The line camera of a robot car needs a post between two sockets, one on the deck and one under the camera.

Each socket has a 6.1 mm bore, 9.5 mm deep, with a floor 2.5 mm from the socket's outer face. The outer faces must stand 105 mm apart. Two M3 screws enter each socket from left and right, 5.5 mm from the floor.

The camera looks at a spot on the floor 170 mm ahead of the post. We want it to land within 3 mm sideways after any reassembly, with no adjusting. The car weighs 1.2 kg and will be lifted by this post, which bends it with 0.73 N m at the lower socket. Hands touch it daily. 2,000 a year.

Three millimetres at 170 mm is one degree, so the heading has to come from the post itself. Each end has a flat, 0.5 mm deep and 9 mm long, on the same side. One screw in each socket seats on it. Both flats are milled in one set-up, so they lie in one plane.

The length is 105 − 2 × 2.5 = 100 mm, and the ends rest on the socket floors, which fixes the height as well. Small chamfers of 0.3 mm ease the ends into the bores. The flats stay hidden inside the sockets, so the exposed length is fully round.

A 6 mm bar has a section modulus of 21.2 mm³, so lifting the car gives 730 / 21.2 = 34 MPa, far below yield. Stainless 303 needs no coating where hands touch it and machines well. Bright bar is already at the right diameter and only has to be sawn, faced and milled.

CAD program (CadQuery, mm):

```python
"""Mast rod."""

import cadquery as cq

LEAD_IN = 0.3
MAST_D, MAST_L = 6, 100
MAST_OVER_FLAT, MAST_FLAT_L = 5.5, 9  # a flat inside each hub, both to the right, aims the camera straight ahead


def rod(diameter, length):
    return cq.Workplane("XY").circle(diameter / 2).extrude(length).edges("%CIRCLE").chamfer(LEAD_IN)


flats = (
    cq.Workplane("XY")
    .pushPoints([(0, MAST_OVER_FLAT - MAST_D / 2, z) for z in (0, MAST_L)])
    .box(MAST_D, MAST_D, 2 * MAST_FLAT_L, centered=(True, False, True))
)

result = rod(MAST_D, MAST_L).cut(flats)
```
